Each front wheel of a tracked pool robot turns on a fixed stub. This part keeps the wheel from sliding off, and comes away when a track is changed.

Measured outward from the stub's end face:
- The stub is 21.5 mm across at its end, with a recess 12 mm wide and 2.2 mm deep. A cored hole for a 4.2 mm thread-forming screw follows; the screw's head is 8 mm across.
- The wheel's hub ends at -0.3 mm. Its face is a ring from 21.8 to 28.1 mm in diameter, and it rubs here at 26 rpm.
- A cover closes the space at +11 mm.

If someone carries the dripping robot by one track, the wheel pulls outward with 150 N. Pool water carries grit into the joint. We need 120,000 a year.

The hub's face must run against something wider than the stub, so this is a washer with a centring spigot. The disc is 38 mm across and covers the whole 28.1 mm hub face. The spigot, 11.8 x 2 mm, drops into the stub's recess without touching bottom, so the disc seats on the stub's end and the wheel keeps its 0.3 mm of play.

The screw's head sits in a recess, on a floor 1.4 mm above the stub. The thinnest ring lies beside the spigot, also 1.4 mm. Under 150 N acting 6.5 mm further out, spread over a 37.7 mm circle, it sees 6 x 25.9/1.4² = 79 MPa. Unfilled acetal would yield there; PBT with 30% glass holds, and takes up little water.

It is a plain two-part moulding, gated on its rim, away from the rubbing face.

The model, in OpenSCAD:

```openscad
// Wheel insert.

$fn = 192;

CLEAR = 4.6; // clearance hole for a 4.2 screw

// A profile of (radius, z) turned about the z axis.
rotate_extrude()
    polygon([
        [CLEAR / 2, -2],
        [5.4, -2],
        [5.9, -1.5],
        [5.9, 0],
        [19, 0],
        [19, 1.8],
        [18, 2.6],
        [7, 2.6],
        [6.2, 1.4],
        [CLEAR / 2, 1.4]
    ]);
```
